Two of these go in each dispenser, 40,000 a year: the housing of a gravity-fed drinking water tap, up to 90 °C, passing 1 L/min from 0.24 m of head.

Datum: where the upright valve axis crosses the inlet's axis. The inlet runs back through a wall whose face is 46.5 mm behind; the wall is 4 mm thick, with an 11.5 mm hole and 3.2 mm screw holes 11 mm to each side. A hose with 9.5 mm bore starts 53 mm back and needs 15 mm of grip.

A silicone cup closes the valve. Its flat nose, 8.8 mm across, rests at z = -5.4 when free and lifts 3 mm. Its rolling wall is 14.4 mm across; its rim, 17.8 × 1.5 mm, sits at z = 7.5. A cap with a 17.8 mm spigot lands at z = 26, with 2.9 mm screws at ±13.5 mm. The cap's nose runs 38 mm forward and may be pressed down there with 80 N. A shove on the lever puts 50 N on the tap, 51 mm forward. The tap cover's floor starts 16 mm forward and runs on under the cap's nose, from z = 6 to about 8.7; the housing must clear it.

Hot drinking water and a housing full of bores point to moulded polypropylene. The seat is a raised ring at z = -5, so the cup is squeezed by 0.4 mm. Below it the spout's bore is over 6 mm; the inlet's narrows to just under 6. The chamber is about 14.5 mm across, for the rolling wall, and a ledge at z = 7.5 takes the rim.

The inlet tail is 10 mm across and 68 mm long, with a 10.8 mm barb for the hose. A shove bends the housing off the wall: 50 × 97.5 = 4,900 Nmm. The press on the cap's nose bends it harder: 80 × 84.5 = 6,800 Nmm. Upright ribs, 3 mm thick and 36 mm deep in all, bring that down to about 10.5 MPa, but the lower one joins the housing only down to z = -6: there 80 × 48 = 3,840 Nmm on 24 mm of depth makes about 13.3 MPa. Each of the two wall screws sees about 188 N, which needs a pull-out test. The web from each screw's post to the tail, 2.2 mm thick and 11 mm deep, carries that pull 6 mm out: 188 × 6 = 1,130 Nmm, or about 25 MPa. That is not far below yield even when cool; hot, it needs a test too, and a thicker web if it gives.

A gusset about 3 mm thick runs forward under the cap's nose. With 80 N at its tip it reaches about 21 MPa before the cap helps, below polypropylene's yield of around 30 when cool; hot, it needs a test.

The model, in OpenSCAD:

```openscad
// Tap body.

$fn = 96;
eps = 0.01;

// Rotations that point +z up, down or to the front
UP = [0, 0, 0];
DOWN = [180, 0, 0];
FRONT = [90, 0, 0];
HANDS = [-1, 1];
DRAFT = 0.6;
SMALL_PILOT = 2.3;
ALCOVE_BACK = -3.5;
TAP_Y = -50;
TAP_BORE = 18;
TAP_TOP = 26;
SEAT_Z = -5;
CAP_SCREW_X = 13.5;
TAP_SCREW_X = 11;
TAP_TAIL = 68;
CHAMBER_R = 7.3;
LEDGE_Z = 7.5;
BEAK_Y = -38.5;
PROP = [[-13, 0], [-15, 10], [BEAK_Y + 0.5, TAP_TOP - 4]];  // underside of the body's gusset that carries the cap's beak

r = TAP_BORE / 2;
wall_y = ALCOVE_BACK - TAP_Y;

// Facing that way, upright.
module plane(at, way) {
    translate(at) rotate(way) children();
}

// A drafted round, from its large end.
module boss(at, way, d, length, over = 0) {
    plane(at, way)
        translate([0, 0, -over])
            cylinder(h = length + over,
                     r1 = d / 2 + over * tan(DRAFT),
                     r2 = d / 2 - length * tan(DRAFT));
}

// A drafted hole, which starts just outside the face that it opens.
module pilot(at, way, d, length) {
    boss(at, way, d, length, over = eps);
}

// A drafted rectangle, from its large end.
module block(at, way, w, h, length) {
    inset = 2 * length * tan(DRAFT);
    plane(at, way)
        linear_extrude(height = length, scale = [(w - inset) / w, (h - inset) / h])
            square([w, h], center = true);
}

// A profile of [radius, z], revolved about z.
module turned(points) {
    rotate_extrude() polygon(points);
}

module tail() {
    rotate([-90, 0, 0])
        turned([[0, 0], [5, 0], [5, TAP_TAIL - 6], [5.4, TAP_TAIL - 5], [4.7, TAP_TAIL], [0, TAP_TAIL]]);
}

module below_prop() {
    rotate([90, 0, 90])
        linear_extrude(height = 6, center = true)
            polygon(concat(PROP, [
                [BEAK_Y - 5, PROP[2][1]],
                [BEAK_Y - 5, -eps],
                [PROP[0][0], -eps]
            ]));
}

module gusset() {
    difference() {
        block([0, BEAK_Y / 2, 0], UP, 3.2, -BEAK_Y - 1, TAP_TOP);
        below_prop();
    }
}

module body() {
    turned([[0, TAP_TOP], [0, -20], [5, -20], [5.3, SEAT_Z - 4.5], [CHAMBER_R + 2, SEAT_Z - 4.5],
            [r + 2.2, 0], [r + 1.9, TAP_TOP]]);
    tail();
    gusset();

    for (way = [UP, DOWN]) {
        height = way == UP ? TAP_TOP : 2;
        block([0, (wall_y + r + 1) / 2, 0], way, 3, wall_y - r - 1, 18);
        for (hand = HANDS) {
            boss([hand * CAP_SCREW_X, 0, 0], way, 6.4, height);
            block([hand * (r + 2.5), 0, 0], way, 3, 5, height);
        }
    }

    plane([0, wall_y, 0], FRONT)
        linear_extrude(height = 11)
            square([2 * TAP_SCREW_X, 2.2], center = true);
    for (hand = HANDS)
        plane([hand * TAP_SCREW_X, wall_y, 0], FRONT)
            cylinder(h = 12, d = 6);
}

difference() {
    body();

    for (hand = HANDS) {
        pilot([hand * TAP_SCREW_X, wall_y, 0], FRONT, SMALL_PILOT + 0.1, 10);
        pilot([hand * CAP_SCREW_X, 0, TAP_TOP], DOWN, SMALL_PILOT + 0.1, 10);
        pilot([hand * CAP_SCREW_X, 0, -2], UP, 3, TAP_TOP - 10.5);
    }

    turned([[0, TAP_TOP + eps], [0, -20 - eps], [3.3, -20 - eps], [3.3, -20], [3.1, SEAT_Z], [4, SEAT_Z],
            [4.6, SEAT_Z - 2], [CHAMBER_R - 0.15, SEAT_Z - 2], [CHAMBER_R, LEDGE_Z], [r - 0.2, LEDGE_Z],
            [r, TAP_TOP], [r, TAP_TOP + eps]]);
    pilot([0, TAP_TAIL, 0], FRONT, 7.3, TAP_TAIL - 4);
}
```
